Takes a belt's drive to a bevel gear inside a robot wrist, while another shaft turns through its middle. z is measured from the bevels' apex; the belt is on the negative side.

- Inner shaft: Ø7, at a different speed.
- In a row, all bored 12 mm: bevel gear from z = −9.6 to −15, bearing to −21, seal sleeve to −26, pulley to −32.4, then an M12 × 0.5 nut to −34.9. The nut must clamp them all.
- Gear and pulley take 2 × 2 × 6 keys, centred at z = −11.7 and −29.2.
- Far bearing: 10 × 19 × 5, z = 11.5 to 16.5, pressed on; inner ring land Ø12.9.
- The mating pinion's teeth come within 8 mm of this axis near z = −9.
- 0.65 N m, 8,200 rpm; belts pull about 200 N sideways at z = −37.

The shaft has to be hollow yet carry keys on a 12 mm journal, so its wall is thin and the steel is 42CrMo4. It is turned, threaded and drilled through, then the keyseats are milled and the journals ground.

The 7.5 mm bore clears the inner shaft by 0.25 mm all round. Keyseats 1.2 mm deep leave 1.05 mm of wall. The belts' pull, 19 mm outside the near bearing, puts 200 × 19 / 32 = 119 N on the far one. Counting only a 9.6 mm tube at the bevel's keyseat, that bends it with 119 N × 28.7 mm / 54 mm³ = 63 MPa.

A 14 mm collar from z = −9.6 to −6.6 is the shoulder that the whole row is clamped against. It passes the pinion's teeth with 1 mm to spare. Beyond it the shaft is 12.8 mm, which forms the far bearing's shoulder at z = 11.5, just under the inner ring's land. That seat is 10.01 mm for a press fit. The thread ends in a relief 0.9 mm wide.

The part in FreeCAD (millimetres):

```python
"""Cross shaft."""

import FreeCAD as App
import Part
from FreeCAD import Vector

EDGE = 0.3  # lead-in on turned edges
SHAFT_FIT = 0.01  # m5, on a seat that a bearing is pressed onto
KEY_B = 2
KEY_L = 6
KEY_SHAFT = 1.2
BEARINGS = {  # bore, outside, width, inner ring's land: ISO 15
    "626": (6, 19, 6, 10.2), "6800": (10, 19, 5, 12.9), "6901": (12, 24, 6, 15.8), "3800": (10, 19, 7, 13.4)}
JOURNAL_10, JOURNAL_12 = (BEARINGS[name][0] for name in ("6800", "6901"))
SLIM_W = BEARINGS["6800"][2]
SHOULDER_10 = 12.8
FAR_BEARING_Z = 11.5
CROSS_END, CROSS_BORE, CROSS_D = -34.9, 7.5, 14
FINE_RELIEF_D = 11.3
FINE_RELIEF_W = 0.9
FINE_THREAD_END = -32.6
PULLEY_KEY_Z = -29.2
BEVEL_KEY_Z = -11.7
BEVEL_WEB = 9.6


def stepped(z, *steps, bore=False, edge=EDGE):
    """A turned contour as (radius, z), from z through steps of (diameter, end). Exposed corners are chamfered."""
    way, points = -1 if bore else 1, []
    radii = [None, *(d / 2 for d, _ in steps), None]
    for k, (d, end) in enumerate(steps):
        r = d / 2
        first, last = (0 if not r else edge if other is None else min(edge, max(way * (r - other), 0) / 2) for other in (radii[k], radii[k + 2]))
        points += [(r - way * first, z), (r, z + first)] if first else [(r, z)]
        points += [(r, end - last), (r - way * last, end)] if last else [(r, end)]
        z = end
    return points


def bored(z, *steps, edge=EDGE):
    return stepped(z, *steps, bore=True, edge=edge)


def half_section(outside, bore):
    """The face that a round piece is revolved from."""
    points = [Vector(r, 0, z) for r, z in [*outside, *bore[::-1]]]
    return Part.Face(Part.makePolygon(points + points[:1]))


def tube(bore, d, z, end):
    base = Vector(0, 0, z)
    return Part.makeCylinder(d / 2, end - z, base).cut(Part.makeCylinder(bore / 2, end - z, base))


def keyseat(d, z):
    """The outline of a keyseat, on its floor on the +x side of a shaft."""
    x, r = d / 2 - KEY_SHAFT, KEY_B / 2
    low, high = z - KEY_L / 2 + r, z + KEY_L / 2 - r
    a, b = Vector(x, -r, low), Vector(x, -r, high)
    c, e = Vector(x, r, high), Vector(x, r, low)
    return Part.Face(Part.Wire([
        Part.LineSegment(a, b).toShape(),
        Part.Arc(b, Vector(x, 0, high + r), c).toShape(),
        Part.LineSegment(c, e).toShape(),
        Part.Arc(e, Vector(x, 0, low - r), a).toShape(),
    ]))


CROSS_SHAFT = (stepped(CROSS_END, (JOURNAL_12, -BEVEL_WEB), (CROSS_D, -BEVEL_WEB + 3), (SHOULDER_10, FAR_BEARING_Z),
                       (JOURNAL_10 + SHAFT_FIT, FAR_BEARING_Z + SLIM_W)), bored(CROSS_END, (CROSS_BORE, FAR_BEARING_Z + SLIM_W), edge=0))

shaft = half_section(*CROSS_SHAFT).revolve(Vector(0, 0, 0), Vector(0, 0, 1), 360)
shaft = shaft.cut(tube(FINE_RELIEF_D, CROSS_D, FINE_THREAD_END, FINE_THREAD_END + FINE_RELIEF_W))
for z in (PULLEY_KEY_Z, BEVEL_KEY_Z):
    shaft = shaft.cut(keyseat(JOURNAL_12, z).extrude(Vector(2 * KEY_B, 0, 0)))

result = shaft
Part.show(result)
```
